Where a manipulator's arm swings at the shoulder, each control rope loop passes over an idle wheel. Several of these wheels stand side by side on one axle.

- Bearing in each wheel: 25 × 37 × 6 mm. Where they stand closest, the bearings touch, so the wheels repeat every 6 mm and must not rub.
- Ropes: two stainless runs of one loop, up to 2 mm thick, 2 mm apart, with their centres tangent to a 30 mm radius. They pass on opposite sides and travel opposite ways.
- Worst radial load: 1.7 kN.
- Just over half of the wheels work in gamma radiation.
- 660 are needed each year.

The two runs move in opposite directions on opposite sides, so both turn the wheel the same way. One groove can therefore carry them side by side without slip. It is 4.1 mm wide, for two 2 mm ropes, with a flat floor 58 mm across that puts the rope centres at 30 mm.

The flanges are 0.8 mm thick and 64 mm across, so they rise 1 mm above the ropes. This makes the wheel 5.7 mm wide and leaves 0.3 mm between neighbours on their 6 mm bearings. The bearings' outer rings turn with the wheels, however, and in a stock bearing they are as wide as the inner rings: where such bearings touch, the outer rings rub. The bearing's maker is therefore asked to grind the outer ring 0.1 mm back from the inner ring on each face, before the balls go in. The inner rings still touch and keep the wheels 6 mm apart, while the outer rings, now 5.8 mm wide, clear each other by 0.2 mm. Shims of 0.2 mm between the inner rings would free stock bearings too, but the wheels would then repeat every 6.2 mm.

Acetal would suit the outer arm but breaks down under radiation. Aluminium serves both places, so one anodised part covers all 660. It is turned from bar, with the 36.98 mm bore gripping the bearing. There is 10.5 mm of metal between bore and groove, so 1.7 kN is no concern.

CAD program (CadQuery, mm):

```python
"""Sheave. Its groove takes both runs of one rope loop, side by side."""

import cadquery as cq

NIP = 0.02
ROPE = 2
SHEAVE_R = 30
SHEAVE_BEARING = (25, 37, 6)  # its outer ring is ground to 5.8 wide, so that neighbours don't rub

# Projecting corners are chamfered if both their sides are longer than three chamfers: on this wheel, only the bore's.
wheel = (
    cq.Workplane("XY")
    .circle(SHEAVE_R + 2)
    .circle((SHEAVE_BEARING[1] - NIP) / 2)
    .extrude(2.85, both=True)
    .edges(cq.selectors.RadiusNthSelector(0))
    .chamfer(0.3)
)

groove = (
    cq.Workplane("XY")
    .circle(SHEAVE_R + 4)
    .circle(SHEAVE_R - ROPE / 2)
    .extrude(2.05, both=True)
)

result = wheel.cut(groove)
```
